A flat air bag on the back of a finger gets pinched where the finger folds and where thread ties cross it. This part must keep a path open for air from the port to the far end.

Take the knuckle as zero, forward positive, and the bag's centreline as the other axis. The hollow is 1 mm high and 20 mm wide along the finger, and ends at a welded rim at 92.5 mm. Air comes in through a 5 mm hole centred at -33 mm, 5.5 mm to one side. That hole must stay open.

The part is fixed to the bag's lower sheet and bends with the finger, 160° in all. The bag must still be free to swell round at 1.5 bar. We need 100 a year.

A tube would kink at the joints, so I use a strip of open-cell foam, which carries air through its own pores and bends with the cloth. It is cut flat on the laser in one piece.

It fills the hollow's 1 mm height and is only 5 mm wide, a quarter of the bag, so most of the cloth is left free to swell. It lies 5.5 mm off the centreline, in line with the port, which leaves 2 mm to the rim beside it.

The strip starts at -29.5 mm, 1 mm clear of the hole's edge, and stops at 89.5 mm, 3 mm short of the end rim, where the weld is made. That makes it 119 mm long. The corners are rounded to 1 mm. Glue on one face only lets the upper sheet lift away.

The part in CadQuery (millimetres):

```python
"""Long airway spacer."""

import cadquery as cq

PITCH = 17  # from ridge to ridge
TIP_TAB = 10  # from the last trough to the tip
SHEET = 0.4  # nylon cloth, coated with TPU on both faces
BACKING_T = 1
OPENER_W, RIM_W, RIM_T, CORNER_R = 25, 2.5, 1, 1
RIM_LEVEL = BACKING_T + SHEET
TAIL_W = 14
TAIL_PORT = 6
TAIL_Y = (OPENER_W - TAIL_W) / 2
SPACER_W, SPACER_PLAY, SPACER_SHORT = 5, 1, 3  # open-cell foam from port to tip, so that no fold or tie pinches the bag shut
PORT_HOLE = 5
ROOT, RIDGES = 27, 5

tip = RIDGES * PITCH + TIP_TAB
start = -ROOT - TAIL_PORT + PORT_HOLE / 2 + SPACER_PLAY

result = (
    cq.Workplane("XY", origin=(start, TAIL_Y, RIM_LEVEL))
    .box(tip - RIM_W - SPACER_SHORT - start, SPACER_W, RIM_T, centered=(False, True, False))
    .edges("|Z")
    .fillet(CORNER_R)
)
```
